At the tip of a drone's arm, a 60 x 3 mm carbon tube must carry two motors, one facing up and one down, and a speed controller on each side. With the rotor axis and the arm's axis as datum, the motor faces lie 46 mm above and below; each motor's foot is 84 mm round and 20 mm deep, with flats 56.2 mm apart and M8 threads in them 23.5 mm to each side of the rotor axis and 12 mm behind the face. The tube ends 197 mm inboard. Each controller stands on a plane 34 mm from the arm's axis, with M4 screws 109 and 264 mm inboard and 38 mm above and below, and takes its leads from the tube between 134 and 195 mm, through a 61 x 42 mm opening with a gasket 4 mm wide round it. A plug closes the 59 mm bore 44 mm inboard, to keep the wet of the motors' feet from the leads. The pair lifts 1,263 N, and one motor alone may react 70 N m; 2,000 are needed a year, for wet and dusty work.

Tube, motors and controllers all line up along one axis, so a single extruded section can serve them: a round tube between two 6 mm side walls, 68 mm wide and 92 mm high, in 6061-T6. It is sawn to 312 mm and milled.

The motors' feet drop into 24 mm deep pockets between the walls. Their flats bear on the walls and take the torque, and the M8 screws enter from the sides, so either motor comes off alone.

Inboard, the bore is opened to 60.2 mm over 75 mm for the bonded tube, with two rivets at mid-height. The lead windows, 61 x 42 mm, are also at mid-height, where bending stress is lowest: plain bending there is 1,263 N x 0.195 m / 11,400 mm³ = 22 MPa. But the windows cut through both sides, so the lift's shear also bends the two caps left above and below them: 632 N x 30.5 mm / 480 mm³ = 40 MPa at the windows' ends. Together that is at most 62 MPa, against a yield of 240 MPa. Between the controllers' screws the walls are cut back to low flanks, which saves mass and lets air through.

The metal that fills the corners between tube and walls is 48 mm high, because it also has to seal the windows, which reach 21 mm from mid-height. If it were only as high as the flanks, 40 mm, it would end 1 mm short of the windows' edges, and above and below each window a slot about 2.5 mm wide and 50 mm long would let water and dust in behind the gasket. At 48 mm it leaves 3 mm of metal beyond the edges.

CAD program (CadQuery, mm):

```python
"""Motor mount. The arm's round tip. Its side walls are cut back to two saddles for the controllers, and two cheeks between which the motors' feet drop."""

import cadquery as cq

CLEAR = {3: 3.4, 4: 4.5, 5: 5.5, 6: 6.6, 8: 9, 10: 11}
BOTH = (1, -1)
LEAD_IN = 0.7
SCREW_LAND = 6  # an extruded wall is this thick where it is tapped M4


def corners(a, b):
    return [(i * a, j * b) for i in BOTH for j in BOTH]


TUBE_D = 60
GLUE = 0.1
SOCKET_D = TUBE_D + 2 * GLUE
RIVET_X = -232  # station: two blind rivets clock the bonded socket and back up its glue
RIVET_HOLE = 4.9
RIVET_SEAT = 31.5
MOUNT_X, MOUNT_SIZE, MOUNT_WALL, TUBE_END = (-272, 40), (68, 92), 3, -197
MOUNT_WAIST = 20  # half height of the flanks between the saddles
MOUNT_SIDE = [(MOUNT_X[0], 44, 6), (-257, 44, 6), (-252, MOUNT_WAIST, 8.5), (-210, MOUNT_WAIST, 8.5), (-201, 26, 6), (-118, 26, 8.5), (-116, 44, 6), (-102, 44, 6), (-98, MOUNT_WAIST, 8.5),
              (-66, MOUNT_WAIST, 24), (-39, MOUNT_SIZE[1] / 2, 14), (MOUNT_X[1], MOUNT_SIZE[1] / 2, 14)]  # x, half height and corner radius
MOUNT_WINDOW, MOUNT_BORE = (-195, -134, -21, 21, 10), 59
MOUNT_FILLING = MOUNT_WINDOW[3] + 3  # half height of the metal between tube and side walls, which seals the windows' edges
ESC_SCREWS = (-264, -109, 38)
ESC_FEET = [(x, k * ESC_SCREWS[2]) for x in ESC_SCREWS[:2] for k in BOTH]
FOOT_D = 84
FOOT_HALF = 28.1
FOOT_SCREW = (23.5, -12)
FOOT_POCKET = 24


def outline(points):
    """A polygon whose corners have the radius that each point gives as its third number."""
    wire = cq.Wire.makePolygon([cq.Vector(x, y, 0) for x, y, r in points], close=True)
    for x, y, r in points:
        corner = min(wire.Vertices(), key=lambda v: (v.Center() - cq.Vector(x, y, 0)).Length)
        wire = wire.fillet2D(r, [corner])
    return cq.Sketch().face(wire)


width, high = MOUNT_SIZE
side, top = width / 2, high / 2
length = MOUNT_X[1] - MOUNT_X[0]
middle = (MOUNT_X[0] + MOUNT_X[1]) / 2
end = cq.Workplane("YZ", origin=(MOUNT_X[0], 0, 0))

# A round tube between two side walls
walls = (
    end.pushPoints([(k * (side - SCREW_LAND / 2), 0) for k in BOTH])
    .rect(SCREW_LAND, high)
    .extrude(length)
    .edges("|X")
    .fillet(0.8)
)
part = (
    end.circle(TUBE_D / 2 + MOUNT_WALL)
    .extrude(length)
    .union(end.rect(width, 2 * MOUNT_FILLING).extrude(length))
    .union(walls)
    .cut(end.circle(MOUNT_BORE / 2).extrude(length))
)

# Side walls cut back to saddles and cheeks
profile = outline([(x, i * z, r) for i in BOTH for x, z, r in MOUNT_SIDE[::-i]])
waste = (
    cq.Workplane("XY", origin=(middle, 0, 0))
    .box(length, width, high)
    .cut(cq.Workplane("XY", origin=(middle, 0, 0)).box(length, width - 2 * (SCREW_LAND + 0.5), high))
    .cut(cq.Workplane("XZ").placeSketch(profile).extrude(side, both=True))
)
part = part.cut(waste)

# The tube's socket, a bore with a lead-in chamfer
depth = TUBE_END - MOUNT_X[0]
socket = (
    cq.Workplane("XY", origin=(MOUNT_X[0], 0, 0))
    .polyline([(0, 0), (0, SOCKET_D / 2 + LEAD_IN), (LEAD_IN, SOCKET_D / 2), (depth, SOCKET_D / 2), (depth, 0)])
    .close()
    .revolve(360, (0, 0, 0), (1, 0, 0))
)
part = part.cut(socket)

# Two countersunk holes, opposite each other, into the tube's socket
rivet = (
    cq.Workplane("XY", origin=(RIVET_X, 0, 0))
    .polyline([(0, 0), (RIVET_HOLE / 2, 0), (RIVET_HOLE / 2, RIVET_SEAT), (RIVET_HOLE / 2 + 4, RIVET_SEAT + 4), (0, RIVET_SEAT + 4)])
    .close()
    .revolve(360, (0, 0, 0), (0, 1, 0))
)
part = part.cut(rivet).cut(rivet.mirror("XZ"))

# Windows
x0, x1, z0, z1, radius = MOUNT_WINDOW
window = (
    cq.Workplane("XZ")
    .center((x0 + x1) / 2, (z0 + z1) / 2)
    .rect(x1 - x0, z1 - z0)
    .extrude(side, both=True)
    .edges("|Y")
    .fillet(radius)
)
part = part.cut(window)

# Pockets for the motors' feet
pocket = (
    cq.Workplane("XY", origin=(0, 0, top - FOOT_POCKET))
    .rect(FOOT_D + 2, 2 * (FOOT_HALF + 0.05))
    .extrude(FOOT_POCKET)
    .edges("|Z")
    .fillet(10)
)
part = part.cut(pocket).cut(pocket.mirror("XY"))

# Screw holes through both side walls
foot_holes = (
    cq.Workplane("XZ")
    .pushPoints(corners(FOOT_SCREW[0], top + FOOT_SCREW[1]))
    .circle(CLEAR[8] / 2)
    .extrude(side, both=True)
)
esc_holes = cq.Workplane("XZ").pushPoints(ESC_FEET).circle(4 / 2).extrude(side, both=True)
part = part.cut(foot_holes).cut(esc_holes)

result = part
```
